- Upper half of a cage that holds six 3.5-inch drives on edge above a computer's main board. Total load 42 N.
- Datum: x from the case's centreline, y from the rear wall, z from the case's lower edge.
- Rests at z = 164 on two supports with M4 threads at x = -204 and 20.5, y = 235 and 307.5.
- A cradle hangs below on M3 screws at (-187, 235), (-187, 292), (5, 235), (5, 299.5).
- Drives: side holes at x = -9 and every 30 to the left, at y = 299.5 and within 4.5 of y = 235; upper edges at about z = 162. Each is 26.1 thick, its base 6.35 right of the holes.
- Lid: underside z = 174.7, wants propping. Its front lip hangs to z = 165.7 at y = 339; the lid is drawn back at least 8 before lifting, and should then meet a stop.
- Side screws of the lid reach x = -211.3. Fans begin at y = 322.
- 3,000 a year.

The span between supports is 224.5 mm. Under 42 N spread along it, a flat 1 mm sheet 95 mm wide would sag about 3.7 mm. Lips 9.4 mm high along front and rear bring that below 0.1 mm, at roughly 19 MPa.

The lips do two more jobs. They end 0.3 mm under the lid and prop it, and the front one stops the lid after 23.5 mm of travel.

I use 1.0 mm DC01 steel, turret punched with forming tools, folded and powder coated. Twelve embossed seats, 1.6 mm deep, bear on the drives. Each has a slot 13 x 4 mm, so the screw still meets a middle hole that lies up to 4.5 mm off. Lanced tabs turned down between the bays keep the drives apart while the screws go in; each bay is 29 mm clear. A long shallow rib stiffens the middle.

The left end stops at x = -210, 1.3 mm short of the lid's screw tip.

The model, in CadQuery:

```python
"""Drive plate."""

import cadquery as cq

H = 177
T, R = 1, 1  # sheet and inside bend radius; the brushed break of its cut edges is left off
BEND = R + T  # what a bend takes from an outside size
PLAY = 0.3  # between flanges that slide over each other
LID_Z = H - 2 * T - PLAY  # underside of the lid, which slides in under the front panel's flange
CAGE_X, CAGE_Y, CAGE_TOP, CAGE_LIP_X = (-210, 28), (220.5, 315.5), 165, (-197, 13)  # the plate ends short of the lid's side screw
CAGE_LIP = LID_Z - PLAY - CAGE_TOP  # the lips prop the lid
DRIVE_BASE = 6.35
DRIVE_PITCH = 30
DRIVE_X, DRIVE_Y = [-9 - i * DRIVE_PITCH for i in range(6)], (235, 299.5)  # the plate meets a drive's middle and front holes
DRIVE_BOSS, DRIVE_SLOT = (17, 8, 1.6), (13, 4)
GUIDE = (7.5, 9)  # length and width of the lanced tabs between the drives; a drive laid against them meets its slots
GUIDE_X = [x + DRIVE_BASE + PLAY + (T + GUIDE[0]) / 2 for x in DRIVE_X[1:]]
CAGE_RIB, CAGE_RIB_AT = (180, 28, 1), (-91, 267.5)
REAR_SCREW = (3, 0.5, 4, 7, 1.4)
CAGE_SCREW = (4, 0.7, 6, 9.4, 2.5)
CLEAR = 0.5  # a clearance hole over its screw

CAGE_SEATS = [(x, y) for x in (-204, 20.5) for y in (235, 307.5)]
CRADLE_SEATS = [(-187, 235), (-187, 292), (5, 235), (5, 299.5)]
CAGE_BOSS_SEATS = [(x, y) for x in DRIVE_X for y in DRIVE_Y]
CAGE_GUIDE_SEATS = [(x, y) for x in GUIDE_X for y in DRIVE_Y]


def block(xs, ys, zs):
    """A box between three pairs of faces."""
    return cq.Workplane("XY", origin=(xs[0], ys[0], zs[0])).box(
        xs[1] - xs[0], ys[1] - ys[0], zs[1] - zs[0], centered=False
    )


def slots(places, z, length, width, height, angle=0, taper=0):
    """Slots extruded down from z, lying along Y unless turned."""
    return (
        cq.Workplane("YX", origin=(0, 0, z))
        .pushPoints([(y, x) for x, y in places])
        .slot2D(length, width, angle)
        .extrude(height, taper=taper)
    )


def pierce(body, places, screw):
    holes = (
        cq.Workplane("XY", origin=(0, 0, CAGE_TOP - T))
        .pushPoints(places)
        .circle((screw[0] + CLEAR) / 2)
        .extrude(T)
    )
    return body.cut(holes)


def emboss(body, places, size, angle=0):
    length, width, height = size
    base = length + 2 * height, width + 2 * height
    boss = slots(places, CAGE_TOP - T, *base, height, angle, taper=45)
    hollow = slots(places, CAGE_TOP, *base, height, angle, taper=45)
    return body.union(boss).cut(hollow)


def lance(body, places, size):
    """Tabs cut on three sides, and turned down square at their -x end."""
    length, width = size
    windows = (
        cq.Workplane("XY", origin=(0, 0, CAGE_TOP - T))
        .pushPoints(places)
        .rect(length, width)
        .extrude(T)
    )
    tabs = (
        cq.Workplane("XY", origin=(-length / 2, 0, CAGE_TOP))
        .pushPoints(places)
        .rect(T, width)
        .extrude(-(length + T / 2))
    )
    return body.cut(windows).union(tabs)


top = CAGE_TOP + CAGE_LIP
plate = block(CAGE_X, CAGE_Y, (CAGE_TOP - T, top)).edges("|X and <Z").fillet(BEND)
inside = block(CAGE_X, (CAGE_Y[0] + T, CAGE_Y[1] - T), (CAGE_TOP, top)).edges("|X and <Z").fillet(R)
plate = plate.cut(inside)

# the front lip stops short of both ends
for xs in ((CAGE_X[0], CAGE_LIP_X[0]), (CAGE_LIP_X[1], CAGE_X[1])):
    plate = plate.cut(block(xs, (CAGE_Y[1] - BEND, CAGE_Y[1]), (CAGE_TOP - T, top)))

plate = lance(plate, CAGE_GUIDE_SEATS, GUIDE)
plate = emboss(plate, CAGE_BOSS_SEATS, DRIVE_BOSS)
plate = plate.cut(slots(CAGE_BOSS_SEATS, CAGE_TOP - T, *DRIVE_SLOT, DRIVE_BOSS[2]))
plate = emboss(plate, [CAGE_RIB_AT], CAGE_RIB, angle=90)
plate = pierce(plate, CAGE_SEATS, CAGE_SCREW)
plate = pierce(plate, CRADLE_SEATS, REAR_SCREW)

result = plate
```
